- Two upright rods guide a weight carriage and also hold up the rear of the machine's top beam. This is one of them.
- Datum: the rod's lower end, which stands on the inner floor of a 50 mm square tube.
- Base: the tube's top wall has a 25.5 mm hole, 45 mm up. An M10 bolt crosses the tube 22.5 mm up and must hold the rod.
- Top: the rod enters a box through a 25.5 mm hole, 1,974 mm up, and butts against the underside of its 2.5 mm top wall, 2,046.5 mm up. An M10 × 25 screw with a 2 mm washer comes down through that wall.
- Carriage: nylon bushings, bore 25.5 mm, wanted play 0.3 to 0.6 mm.
- Load: 1,490 N in compression.
- Sweat; a few hundred strokes a day.
- 4,000 a year.

The bushings and their play lead to 25 mm bar, and the question is whether that is stiff enough as a column. Over the 1,926 mm between its sockets it buckles at π²EI/L² = 10.7 kN, seven times the load. A tube would be lighter, but solid bar takes the top thread without an insert.

The material is bright C45, sawn to 2,046.5 mm so that it bears on both walls. Hard chrome, 20 µm thick, gives the nylon a smooth track that resists sweat.

The cross hole is 11 mm, clearance for the M10 bolt, so the rod's end and not the bolt carries the compression. At the top an M10 thread runs 28 mm deep. The screw uses 20.5 mm of it, twice its diameter, and can't bottom before it clamps the wall.

CAD program (CadQuery, mm):

```python
"""Guide rod."""

import cadquery as cq

TUBE = 50
DEEP_TUBE = 75
WALL = 2.5
BAR = 25
BOLT_HOLE = 11
BASE_Z = 37
HOLDER_Z = 2026
HOLDER_TOP = HOLDER_Z + DEEP_TUBE / 2
ROD_TAP = 28
ROD_BOTTOM = BASE_Z - TUBE / 2 + WALL
ROD_LENGTH = HOLDER_TOP - WALL - ROD_BOTTOM


def tapped(z, d, pitch, depth):
    """A blind tapped hole, down from this height on the Z axis, to cut from a piece."""
    core, floor = (d - pitch) / 2, -depth - 3 * pitch
    return (
        cq.Workplane("XZ", origin=(0, 0, z))
        .polyline([(0, 0), (d / 2, 0), (d / 2, -depth), (core, -depth), (core, floor), (0, floor - 0.6 * core)])
        .close()
        .revolve(360, (0, 0, 0), (0, 1, 0))
    )


bolt_hole = (
    cq.Workplane("XZ", origin=(0, 0, BASE_Z - ROD_BOTTOM))
    .circle(BOLT_HOLE / 2)
    .extrude(BAR, both=True)
)

rod = (
    cq.Workplane("XY")
    .circle(BAR / 2)
    .extrude(ROD_LENGTH)
    .cut(bolt_hole)
    .cut(tapped(ROD_LENGTH, 10, 1.5, ROD_TAP))
)

result = rod
```
